A quadcopter's petrol engine and generator stand on this part, which rests on four rubber mounts. From the engine's upright centre line, the mounts' M5 threads lie 78 mm to each side and 55 mm fore and aft; the engine's feet have M5 threads at 26 and 13 mm, and are bolted from below. The throttle servo's bracket must move with the engine, so it is screwed here too, by M3 screws at 77 and 101 mm to the carburettor's side, both 7 mm forward. The set weighs up to 4 kg and is slowed at 76 m/s² in a hard landing, which makes 304 N. Heat, oil and vibration are constant; 60 are needed a year.

Every fixing lies in one plane, so I cut the part flat from 4 mm 6061-T6 by laser; 60 a year need no tool. It is an H: a bar 46 mm wide under the engine, and a strip 20 mm wide on each side that reaches to the rubbers. The corners between bar and strips have 10 mm radii, since vibration starts cracks at sharp ones.

Three windows lighten the bar and leave 11 mm of width on either side of each, 22 mm in all. If the engine lent no stiffness, the middle would see 152 N × 52 mm / 59 mm³ = 135 MPa in a hard landing, half of the metal's yield.

A tongue on the carburettor's side runs out to 108 mm; the servo bracket is screwed to it and to the strip beside it, in two tapped M3 holes. Servo and carburettor then shake together, and the throttle stays put. The two inner corners where the tongue leaves the strip have 5 mm radii, since vibration could start cracks there too if they were sharp.

CAD program (CadQuery, mm):

```python
"""Cradle."""

import cadquery as cq

CRADLE_T = 4
RUBBER_AT = (78, 55)
FOOT_AT = (26, 13)
SERVO_FOOT = ((77, -7), (101, -7))


def corners(x, y):
    return [(a * x, b * y) for b in (-1, 1) for a in (-1, 1)]


def oblong(x, y, r):
    return (
        cq.Workplane("XY")
        .center((x[0] + x[1]) / 2, (y[0] + y[1]) / 2)
        .rect(x[1] - x[0], y[1] - y[0])
        .extrude(CRADLE_T)
        .edges("|Z")
        .fillet(r)
    )


x, y = RUBBER_AT
strips = (
    cq.Workplane("XY")
    .pushPoints([(-x, 0), (x, 0)])
    .slot2D(2 * y + 20, 20, 90)
    .extrude(CRADLE_T)
)
part = (
    cq.Workplane("XY")
    .rect(2 * x, 46)
    .extrude(CRADLE_T)
    .union(strips)
    .edges("|Z")
    .filter(lambda e: abs(abs(e.Center().y) - 23) < 1e-4)
    .fillet(10)
)
part = (
    part.union(oblong((x, 108), (-14, 8), 5))
    .edges("|Z")
    .filter(lambda e: abs(e.Center().x - x - 10) < 1e-4 and abs(e.Center().y) < 23)
    .fillet(5)  # where the tongue leaves the strip
)
for span in ((-62, -37), (-15, 15), (37, 62)):
    part = part.cut(oblong(span, (-12, 12), 6))

result = (
    part.faces(">Z")
    .workplane(origin=(0, 0, 0))
    .pushPoints(corners(x, y) + corners(*FOOT_AT))
    .hole(2 * 2.75)
    .faces(">Z")
    .workplane(origin=(0, 0, 0))
    .pushPoints(SERVO_FOOT)
    .hole(2 * 1.5)
)
```
